One pin has to serve four joints in a small flapping bird, so that the line stocks a single size.

- Gear axle: stands out of a blind 0.97 mm hole in nylon, 3.7 mm deep. A gear with a 1.1 mm bore turns on it. From the hole's floor to the head is 8 mm. A stalled motor loads it with 5.4 N, 3.05 mm from the hole's mouth.
- Two wing joints: each crosses a nylon fork 8 mm wide with 0.97 mm holes; a rod's eye of 1.1 mm bore swings between the legs.
- Tail pivot: crosses a fork 8 mm wide with 0.97 mm holes in cheeks 0.9 mm thick, round an eye 6 mm long with a 1.1 mm bore. Load 17 N when the tail is pressed on its stop.
- Must stay in without glue, and not rust in damp grass.
- 200,000 a year.

All four joints accept a pin 1 mm in diameter and 8 mm long under the head, so that is the pin. At 200,000 a year it is cold-headed from stainless wire, which wastes no metal and resists damp.

The tail pivot is one of two hard cases. Each cheek takes 8.5 N, and the eye spreads its load over 6 mm, so the bending moment is 8.5 x 2.05 = 17 N mm. Over a section modulus of 0.098 mm³ that is about 178 MPa. The gear axle comes close, at 5.4 x 3.05 / 0.098 = 168 MPa. Cold-drawn 304 stands both.

The head is 2 mm across and 0.4 mm high, with a flattened crown. It stops the press in the forks and keeps the gear on its axle. The tip tapers over 0.3 mm to find the holes. A knurl rolled into the tip after heading gives the grip in nylon; it isn't part of the headed outline.

CAD program (FreeCAD, mm):

```python
"""Short pin."""

import FreeCAD as App
import Part
from FreeCAD import Vector

LEAD_IN, LEAD_IN_FLARE = 0.3, 0.2
SHORT_PIN = (1, 8, 2, 0.4)


def pin_profile(diameter, length, head_d, head_t):
    """Radius and height, from the tip to the crown; the head bears on z = 0."""
    r, head = diameter / 2, head_d / 2
    return [(0, -length), (r - LEAD_IN_FLARE, -length), (r, -length + LEAD_IN), (r, 0), (head, 0), (head, head_t * 0.4), (head * 0.85, head_t * 0.75), (head * 0.5, head_t), (0, head_t)]


sizes = SHORT_PIN

points = [Vector(x, 0, z) for x, z in pin_profile(*sizes)]
profile = Part.Face(Part.makePolygon(points + points[:1]))
pin = profile.revolve(Vector(0, 0, 0), Vector(0, 0, 1), 360)

result = pin
Part.show(result)
```
